- Seats an emergency stop button in the front left of a driverless vehicle's cover.
- Distances count from the vehicle's vertical middle axis, heights from the floor.
- Cover: ABS, 3 mm thick, round in plan. At the button's height of 125 mm its outer face is about 380 mm from the axis. It has an opening there, 92 x 44 mm along its face.
- Button: 16 mm threaded barrel with a nut behind. The head is 27 mm across and stands 21 mm above its seat.
- The bumper reaches 398 mm from the axis and must meet an obstacle at least 5 mm before the button does.
- A palm must still strike the head first, with up to 200 N.
- Visible part, white like the cover. No screws in sight.
- 500 vehicles a year, one each.

On the cover's face the button would reach 380 + 21 = 401 mm, beyond the bumper. The pocket lowers its seat to 366 mm. The head then ends at 387 mm: 11 mm behind the bumper's front, yet 7 mm proud of the cover for a palm.

The pocket fills the cover's whole opening, which leaves about 30 mm for fingers on each side of the head. Its floor is 3 mm thick, with a hole of about 16.25 mm for the barrel. ISO 13850 asks for a yellow background behind an emergency stop, which the white floor alone would lack. So a yellow polyester label, 86 x 38 mm with corners rounded to 5 mm and a 16.5 mm hole, is stuck on the floor before the button goes in. The floor is flat and about 89 x 41 mm, so the label covers all but a rim of 1.6 mm.

A flange reaches 6 mm past the opening all round, follows the curve of the cover's inner face and is bonded there, so no fixing shows. A push of 200 N pulls on roughly 1,600 mm² of joint, or 0.12 MPa. ABS on ABS bonds well and matches in colour.

It is injection-moulded. The walls open by 8 degrees along the button's axis, so a plain two-part tool without slides releases it.

The model, in FreeCAD:

```python
"""Stop pocket."""

import math
import FreeCAD as App
import Part
from FreeCAD import Vector

END_R = 382
WALL = 3
BAND_Z = 85
CREASE_Z = 156
SKIN = [(0, BAND_Z), (4, CREASE_Z)]  # inset and height
BARREL_HOLE = 16.25
POCKET_W = 92
POCKET_H = 44
POCKET_Z = 125
POCKET_FLOOR = 366  # a yellow label covers it, behind the button
POCKET_RIM = 6


def oblong(x, w, h, r):
    """A rounded rectangle in y and z, around the middle of the pocket."""
    arcs = []
    for i, (sy, sz) in enumerate([(1, 1), (-1, 1), (-1, -1), (1, -1)]):
        centre = Vector(x, sy * (w / 2 - r), POCKET_Z + sz * (h / 2 - r))
        angles = [math.radians(90 * i + a) for a in (0, 45, 90)]
        arcs.append(Part.Arc(*[centre + Vector(0, r * math.cos(a), r * math.sin(a)) for a in angles]))
    edges = []
    for arc, following in zip(arcs, arcs[1:] + arcs[:1]):
        edges.append(arc.toShape())
        edges.append(Part.LineSegment(arc.EndPoint, following.StartPoint).toShape())
    return Part.Wire(edges)


def window(x0, x1, at, angle, more=0):
    """The pocket's outline from x0 to x1, more larger all round at x = at, and opening toward +x by angle."""
    sections = []
    for x in (x0, x1):
        g = more + (x - at) * math.tan(math.radians(angle))
        sections.append(oblong(x, POCKET_W + 2 * g, POCKET_H + 2 * g, 8 + g))
    return Part.makeLoft(sections, True, True)


def end_wall(wall=0):
    """The leaning round end of the body as a solid of revolution, or what lies wall inside it."""
    (s0, z0), (s1, z1) = SKIN
    inside = wall / math.cos(math.atan2(s1 - s0, z1 - z0))
    body = Part.makeCone(END_R - s0 - inside, END_R - s1 - inside, z1 - z0, Vector(0, 0, z0), Vector(0, 0, 1), 100)
    return body.rotated(Vector(0, 0, 0), Vector(0, 0, 1), -50)


def pocket_face(wall=0):
    return end_wall(WALL + wall).cut(window(POCKET_FLOOR - wall, END_R + 5, END_R - 6, 8, wall))


def pocket_front():
    body = pocket_face().common(window(350, END_R, 373, -1, POCKET_RIM))
    x0, x1 = 355, 370
    r0, r1 = [BARREL_HOLE / 2 + (x - (POCKET_FLOOR - WALL)) * math.tan(math.radians(1)) for x in (x0, x1)]
    return body.cut(Part.makeCone(r0, r1, x1 - x0, Vector(x0, 0, POCKET_Z), Vector(1, 0, 0)))


def make_stop_pocket():
    return pocket_front().cut(pocket_face(WALL))


result = make_stop_pocket()
Part.show(result)
```
